This is the left half of a toy snail's round shell, with a tilting solar panel inside. Datum: shell centre on the seam; X tailward, Y up, Z left, in mm.

1. The right half offers 4.6 bores, 3 deep, with mouths at Z 4, at (−21.1, 2.2) and (15, −15). It also has 1.6 bores, 2.9 deep from the seam, at (−13.2, 21.1) and (24.3, 5.6).
2. A body stud for a 4.2 bore stands at (−6.3, −15.8), from Z 6.7 to 9.8. The body passes through the underside; its surface is supplied.
3. A knob 26.2 across turns on the centre, with its rim at Z 12.2, and is hollow up to Z 14.6. Its post, 5.3 thick, passes through.
4. The panel's carrier sweeps 22.9 from the centre, with its underside 5.8 from the centre. It tilts from level to 52° down at the tail; at both ends it meets the sockets round the right half's 4.6 bores, which are 6.5 across. Its left edge, at Z 10.65, must bear on this half when the knob is pulled.
5. Wheels turn beyond Z 21.
6. Sunlight must reach the panel.
7. A child leans on the top with 50 N, shared by both halves, and closes the shell by hand.
8. Yearly need: 100,000.

Light has to come through and the joints are pushed home by hand, so the half is moulded in clear ABS, 1.2 mm thick. A radius of 27 mm leaves 2.8 mm between the wall's inside and the sweeping carrier, and 0.5 mm at the pins' bosses.

The side is sunk to Z 12 for the knob, in a recess 26.8 mm across. The inner face behind it then lies at Z 10.8, only 0.15 mm from the carrier, so a pull on the knob barely moves the panel.

Two posts and two pins enter the other half. Each slides with 0.1 mm of room and grips on three crush ribs at its root, about 12 N apiece. The posts' shoulders stop 0.2 mm short of the sockets, so the halves meet at the seam and not at the posts. The posts are hollow, which keeps their walls between 0.9 mm at the tip and 1.5 mm at the root.

The underside is notched to the body's surface with 0.25 mm all round, and the stud's socket is 4.2 mm. The stud needs the socket only as far as Z 10.1, but a floor there would leave 3 mm of ABS under the outside, which would show as a sink mark. So the socket's core runs on, as in the posts, until 1.2 mm is left.

The part in FreeCAD (millimetres):

```python
"""Left shell, about its own centre. The body's points and surfaces are drawn from the front axle, which lies at (-20.3, -24.8) from there, and are then moved."""

import math
import FreeCAD as App
import Part
from FreeCAD import Vector


def polar(length, angle):
    return Vector(length * math.cos(math.radians(angle)), length * math.sin(math.radians(angle)), 0)


WALL, RIB, DRAFT, LEAD_IN, LAND = 1.2, 1.0, 1.0, 0.3, 2.8
SLOPE = math.tan(math.radians(DRAFT))
SLIP = 0.1
PLAY = 0.2
END_PLAY = 0.1
CRUSH, CREST_H, CREST_L, CREST_RAMP, CREST_FLANK, RIB_ANGLES = 0.2, 0.4, 2.0, 0.6, 0.6, (30, 150, 270)
MODULE = 0.45
PINION_TEETH = 7
WHEEL_TEETH = 32
AXLE_TEETH = 19
BIG_TEETH = 55
WHEELBASE, NECK_ANGLE, LOWER_ANGLE, UPPER_ANGLE, MOTOR_ANGLE = 28.0, 120, 134, 116, 14
FRONT, REAR, SHELL, NECK = Vector(0, 0, 0), Vector(WHEELBASE, 0, 0), Vector(20.3, 24.8, 0), polar(11, 135)
LOWER = polar(MODULE * (WHEEL_TEETH + AXLE_TEETH) / 2, LOWER_ANGLE)
UPPER = LOWER + polar(MODULE * (WHEEL_TEETH + PINION_TEETH) / 2, UPPER_ANGLE)
IDLER_REACH = MODULE * (BIG_TEETH + AXLE_TEETH) / 2
IDLER_ANGLE = math.degrees(math.acos(WHEELBASE / 2 / IDLER_REACH))
IDLER = polar(IDLER_REACH, IDLER_ANGLE)
NECK_R, TAIL_R, BELLY_R, BACK_R, BELLY_DROP = 10.6, 5.6, 16.0, 28.0, 9.0
HEAD, TAIL = NECK + polar(23.3, NECK_ANGLE), Vector(43.2, -0.4, 0)
BELLY_KNEE = Vector(30, -7.7, 0)
RAMP_AT, RAMP_ANGLE, RAMP_L, RAMP_W, RAMP_DEPTH, RAMP_FLARE = Vector(29.4, 1.5, 0), 27, 11.0, 6.3, 4.0, 1.8
TAPER_FROM, TAPER_LAG, BELLY_FULLNESS, SEAM_OFFSET = 0.2, 2.2, 2.5, 0.3
TOWER_W, TOWER_H, TOWER_L, TOWER_BEVEL, TOWER_FOOT = 6.7, 4.3, 24.0, 3.6, Vector(21.5, 9, 0)
STUD_D = 4.2
STUD_TOP = 9.8
SHELL_R, BULGE_R, BULGE_OFFSET, RECESS_R, RECESS_Z, SHELL_GAP = 27.0, 15.5, 1.4, 13.4, 12.0, 0.25
COLLAR_D, COLLAR_H, EAR_D, SQUARE, SQUARE_L, STUD_SOCKET_D = 10.4, 2.2, 2.4, 5.5, 3.0, 6.4
POST_REACH, POST_ANGLES, SHELL_POST_D, SHELL_SOCKET_Z, SHELL_GRIP = 21.2, (174, -45), 4.6, 4.0, 2.8
PIN_REACH, PIN_ANGLES, PIN_BOSS_D, PIN_D, PIN_L = 24.9, (122, 13), 3.5, 1.6, 2.6
UP = Vector(0, 0, 1)


def turned(at, profile):
    """A solid of revolution about Z, from (radius, height) points."""
    outline = Part.makePolygon([at + Vector(r, 0, z) for r, z in profile + profile[:1]])
    return Part.Face(outline).revolve(at, UP, 360)


def corner(before, at, after, radius):
    """Start, middle and end of the arc that rounds a corner."""
    one, two = (before - at).normalize(), (after - at).normalize()
    half = one.getAngle(two) / 2
    reach = radius / math.tan(half)
    middle = at + (one + two).normalize() * (radius / math.sin(half) - radius)
    return at + one * reach, middle, at + two * reach


def rounded(corners, radii, level=0.0):
    """A closed polygon with rounded corners, at a height."""
    lift, count = Vector(0, 0, level), len(corners)
    arcs = []
    for i in range(count):
        arc = corner(corners[i - 1], corners[i], corners[(i + 1) % count], radii[i])
        arcs.append([point + lift for point in arc])
    edges = []
    for arc, following in zip(arcs, arcs[1:] + arcs[:1]):
        edges += [Part.Arc(*arc).toShape(), Part.makeLine(arc[2], following[0])]
    return Part.Wire(edges)


def spread(corners, amount):
    """The corners of an anticlockwise polygon after its sides have moved outward."""
    moved = []
    for before, at, after in zip(corners[-1:] + corners[:-1], corners, corners[1:] + corners[:1]):
        one, two = (at - before).normalize(), (after - at).normalize()
        out = Vector(one.y + two.y, -one.x - two.x, 0)
        moved.append(at + out * (amount / (1 + one.dot(two))))
    return moved


def beyond(at, normal):
    """A block on the side of a plane that its normal points to."""
    block = Part.makeBox(100, 100, 100, Vector(-50, -50, 0))
    block.Placement = App.Placement(at, App.Rotation(UP, normal))
    return block


def boss(at, d, root, tip):
    """A round boss along Z, d across at its tip, drafted toward its root."""
    height = abs(root - tip)
    return Part.makeCone(d / 2 + height * SLOPE, d / 2, height, at + Vector(0, 0, root), Vector(0, 0, tip - root))


def spigot(at, d, root, tip):
    """A pin along Z, d across at its root and drafted from there to a lead-in at its tip."""
    end = d / 2 - abs(tip - root) * SLOPE
    return turned(at, [(0, root), (d / 2, root), (end, tip - math.copysign(LEAD_IN, tip - root)), (end - LEAD_IN / 2, tip), (0, tip)])


def crush_ribs(crests, root, tip):
    """Pointed ribs along Z, ramped at the tip, that pressing flattens; each crest has a place and the angle that it faces."""
    knee = tip - math.copysign(CREST_RAMP, tip - root)
    sections = []
    for level, height in ((root, CREST_H + abs(knee - root) * SLOPE), (knee, CREST_H), (tip, CREST_H / 8)):
        crest = Vector(height - CREST_H, 0, level)
        sections.append(Part.makePolygon([crest, Vector(-CREST_H, CREST_FLANK * height, level), Vector(-CREST_H, -CREST_FLANK * height, level), crest]))
    one = Part.makeLoft(sections, True, True)
    return [one.rotated(Vector(0, 0, 0), UP, angle).translated(at) for at, angle in crests]


def plug(at, d, root, tip, ribbed=CREST_L):
    """A spigot that slides in a hole d across. Only three crush ribs at its root grip, with about 12 N, which leaves about 10 MPa in the socket."""
    crests = [(at + polar((d + CRUSH) / 2, angle), angle) for angle in RIB_ANGLES]
    ribs = crush_ribs(crests, root, root + math.copysign(ribbed, tip - root))
    return spigot(at, d - SLIP, root, tip).multiFuse(ribs)


def shaft_hole(at, d, mouth, floor):
    """The room for a shaft along Z: a straight land at the floor, drafted from there to a lead-in at the mouth."""
    way, land = math.copysign(1, floor - mouth), min(LAND, abs(floor - mouth) - LEAD_IN - 0.1)
    wide = d / 2 + (abs(floor - mouth) - land - LEAD_IN) * SLOPE
    return turned(at, [(0, mouth), (wide + LEAD_IN / 2, mouth), (wide, mouth + way * LEAD_IN), (d / 2, floor - way * land), (d / 2, floor), (0, floor)])


def on_motor(along, up=0.0):
    return UPPER + polar(along, MOTOR_ANGLE) + polar(up, MOTOR_ANGLE + 90)


def outlines(inset):
    """The belly line and the back line of the body at the seam, from head to tail."""
    down, lines = polar(-1, NECK_ANGLE), []
    knee = [BELLY_KNEE + Vector(0, inset, 0)]
    for way, level, radius, more in ((1, inset - BELLY_DROP, BELLY_R - inset, knee), (-1, TAIL.y + TAIL_R - inset, BACK_R + inset, [])):
        start = HEAD + polar(NECK_R - inset, NECK_ANGLE + 90 * way)
        points = [start, start + down * ((level - start.y) / down.y), *more, TAIL - Vector(0, way * (TAIL_R - inset), 0)]
        edges, last = [], start
        for before, at, after in zip(points, points[1:], points[2:]):
            arc = corner(before, at, after, radius)
            edges += [Part.makeLine(last, arc[0]), Part.Arc(*arc).toShape()]
            last = arc[2]
        edges.append(Part.makeLine(last, points[-1]))
        lines.append(Part.Wire(edges))
    return lines


def spline(points, rise):
    """A cubic spline with a knot at each point, that starts with the speed rise and ends with its opposite."""
    last = len(points) - 1
    poles = [points[0], points[0] + rise * (1 / 3), *points[1:-1], points[-1] + rise * (1 / 3), points[-1]]
    for _ in range(40):  # each round brings the curve closer to the points
        for i in range(1, last):
            before = 1 / 4 if i == 1 else 1 / 6
            after = 1 / 4 if i == last - 1 else 1 / 6
            poles[i + 1] = (points[i] - poles[i] * before - poles[i + 2] * after) * (1 / (1 - before - after))
    curve = Part.BSplineCurve()
    curve.buildFromPolesMultsKnots(poles, [4] + [1] * (last - 1) + [4], [float(i) for i in range(last + 1)], False, 3)
    return curve


def section(belly, back, half, fullness):
    """Half a section of the body, arched from a point of the belly to one of the back; a fullness of 2 is an ellipse, None a circle."""
    middle, across, points, power = (belly + back) * 0.5 - Vector(0, 0, SEAM_OFFSET), (belly - back) * 0.5, [], fullness or 2
    for angle in range(0, 181, 15):
        way = polar(1, angle)
        size = (abs(way.x) ** power + abs(way.y) ** power) ** (1 / power)
        points.append(middle + across * (way.x / size) + Vector(0, 0, half * way.y / size))
    rise = Vector(0, 0, half * math.radians(15))
    arch = spline(points, rise) if fullness else Part.Arc(*points[::6])
    return Part.Wire([arch.toShape(), Part.makeLine(points[-1], points[0])])


def body_skin(inset):
    """Neck, belly and tail as one loft, inset under the outside."""
    head_r, sections, steps = NECK_R - inset, [], 16
    belly, back = [line.discretize(steps + 1) for line in outlines(inset)]
    for k in range(steps + 1):
        t = k / steps
        run = max(0, (t - TAPER_FROM) / (1 - TAPER_FROM))
        half = head_r - (NECK_R - TAIL_R) * math.sin(run**TAPER_LAG * math.pi / 2) ** 2
        fullness = 2 + (BELLY_FULLNESS - 2) * math.sin(math.pi * t**2.5) ** 2
        sections.append(section(belly[k], back[k], half, fullness if 0 < k < steps else None))
    return Part.makeLoft(sections, True, False, False, 8)


def tower(inset, floor=0.0):
    """The motor housing that rises from the back into the shell, inset under the outside."""
    corners = [on_motor(3, TOWER_H), FRONT, Vector(TOWER_FOOT.x, 0, 0), TOWER_FOOT, on_motor(TOWER_L, -TOWER_H), on_motor(TOWER_L, TOWER_H)]
    height = TOWER_W - inset - floor
    sections = []
    for rise in (0, height):
        lean = rise * SLOPE
        radii = [1.5 - inset - lean] * len(corners)
        radii[4] = 1.5 - inset + lean  # the only hollow corner
        sections.append(rounded(spread(corners, -inset - lean), radii, floor + rise))
    housing = Part.makeLoft(sections, True, True)
    normal = (polar(1, MOTOR_ANGLE + 90) + UP).normalize()
    bevel = on_motor(0, TOWER_H - TOWER_BEVEL) + Vector(0, 0, TOWER_W) - normal * inset
    return housing.cut(beyond(bevel, normal))


def ramp(inset, floor=0.0):
    """The blend in which the tail's back rises to the shell's rim: the end of a leaning oval cone, inset under the outside."""
    along, up = polar(1, RAMP_ANGLE), polar(1, RAMP_ANGLE + 90)
    top = RAMP_AT - up * inset - Vector(0, 0, SEAM_OFFSET)
    sections = []
    for depth in (-LEAD_IN, RAMP_DEPTH):
        centre = top - up * depth
        length = RAMP_L - inset + RAMP_FLARE * depth / RAMP_DEPTH
        oval = Part.Ellipse(centre - along * length, centre + Vector(0, 0, RAMP_W - inset), centre)
        sections.append(Part.Wire([oval.toShape()]))
    cone = Part.makeLoft(sections, True, True)
    cone = cone.cut(beyond(top, up + Vector(0, 0, SLOPE)))
    return cone.common(Part.makeBox(50, 100, 50, Vector(REAR.x, -50, floor)))


def shell_skin(inset, floor=0.0):
    """A shell half as a solid of revolution with the cap's recess, inset under the outside."""
    centre, radius = Vector(SHELL_R - BULGE_R, 0, -BULGE_OFFSET), BULGE_R - inset
    seam = Vector(centre.x + math.sqrt(radius**2 - (floor - centre.z) ** 2), 0, floor)
    rim = Vector(RECESS_R + inset, 0, centre.z + math.sqrt(radius**2 - (RECESS_R + inset - centre.x) ** 2))
    foot = Vector(rim.x - 0.1, 0, RECESS_Z - inset)
    top, inner, rounding = rim, rim, []
    if not inset:
        r = 0.4
        down = (foot - rim).normalize()
        out = Vector(-down.z, 0, down.x)
        reach = rim + out * r - centre
        drop = reach.dot(down)
        middle = centre + reach + down * (-drop - math.sqrt(drop**2 - reach.dot(reach) + (radius - r) ** 2))
        outward = (middle - centre).normalize()
        top, inner = centre + outward * radius, middle - out * r
        rounding = [Part.Arc(top, middle + (outward - out).normalize() * r, inner).toShape()]
    halfway = centre + (seam + top - centre * 2).normalize() * radius
    bulge = Part.Arc(seam, halfway, top).toShape()
    rest = Part.makePolygon([inner, foot, Vector(0, 0, RECESS_Z - inset), Vector(0, 0, floor), seam])
    profile = Part.Face(Part.Wire([bulge, *rounding, *rest.Edges]))
    return profile.revolve(Vector(0, 0, 0), UP, 360).rotated(Vector(0, 0, 0), UP, -90)


def clipped(fittings):
    """Bosses and ribs, cut off in the middle of the wall that they stand on."""
    room = shell_skin(WALL / 2, -END_PLAY)
    return [fitting.common(room) for fitting in fittings]


def shell_notch():
    """The room that the body takes where the shell straddles it."""
    rooms = (body_skin(-SHELL_GAP), tower(-SHELL_GAP, -END_PLAY), ramp(-SHELL_GAP, -END_PLAY))
    return [room.translated(SHELL * -1) for room in rooms]


def square(size, level, height):
    corners = [polar(size / math.sqrt(2), angle) for angle in (0, 90, 180, 270)]
    outline = rounded(corners, [0.6 + (size - SQUARE) / 2] * 4, level)
    return Part.Face(outline).extrude(Vector(0, 0, height))


def collar():
    base = Vector(0, 0, RECESS_Z)
    ears = [Part.makeCylinder(EAR_D / 2, COLLAR_H, base + polar(COLLAR_D / 2 + 0.5, angle)) for angle in (0, 180)]
    ring = Part.makeCylinder(COLLAR_D / 2, COLLAR_H, base).multiFuse(ears)
    return ring.cut(Part.makeCylinder(COLLAR_D / 2 - RIB, COLLAR_H, base)).removeSplitter()


def shell_half(fittings):
    """A hollow half with what both have: cap recess with collar and square hole, stud socket, notch, and the given posts."""
    stud, top, socket_face = IDLER - SHELL, BULGE_R, TOWER_W + SHELL_GAP + 0.05
    half = shell_skin(0).cut(shell_skin(WALL, -END_PLAY))
    half = half.multiFuse(clipped([*fittings, boss(stud, STUD_SOCKET_D, top, socket_face)])).removeSplitter()
    half = half.cut(shaft_hole(stud, STUD_D, socket_face, STUD_TOP + 0.3))
    half = half.cut(post_hollow(stud, STUD_D, STUD_TOP + 0.3))  # on to the wall, so that no lump sinks the outside
    half = half.fuse(collar())
    half = half.fuse(square(SQUARE + 2 * RIB, RECESS_Z - WALL, WALL - SQUARE_L)).removeSplitter()
    half = half.cut(square(SQUARE, 0, top))
    mouth = [e for e in half.Edges
             if abs(e.CenterOfMass.z - RECESS_Z) < 1e-3 and math.hypot(e.CenterOfMass.x, e.CenterOfMass.y) < SQUARE * 0.7 and e.Length < SQUARE]
    half = half.makeChamfer(LEAD_IN, mouth)
    for room in shell_notch():
        half = half.cut(room)
    return half


def post_hollow(at, d, mouth):
    """The hollow of a post or beyond the stud, d across at its mouth and drafted from there down to the shell's wall."""
    return boss(at, d - 2 * (BULGE_R - mouth) * SLOPE, mouth, BULGE_R).common(shell_skin(WALL, -END_PLAY))


POSTS, PINS = [polar(POST_REACH, a) for a in POST_ANGLES], [polar(PIN_REACH, a) for a in PIN_ANGLES]


def make_left_shell():
    shoulder = SHELL_SOCKET_Z + PLAY  # short of the socket, so that the halves close on their seam
    left = shell_half([*(boss(at, SHELL_POST_D + 0.5, BULGE_R, shoulder) for at in POSTS), *(boss(at, PIN_BOSS_D - 0.5, BULGE_R, 0) for at in PINS)])
    plugs = [plug(at, SHELL_POST_D, shoulder, SHELL_SOCKET_Z - SHELL_GRIP) for at in POSTS]
    plugs += [plug(at, PIN_D, 0, -PIN_L) for at in PINS]
    left = left.multiFuse(plugs).removeSplitter()
    for at in POSTS:
        left = left.cut(post_hollow(at, SHELL_POST_D - 2 * RIB, SHELL_SOCKET_Z - SHELL_GRIP))
    return left


result = make_left_shell()
Part.show(result)
```
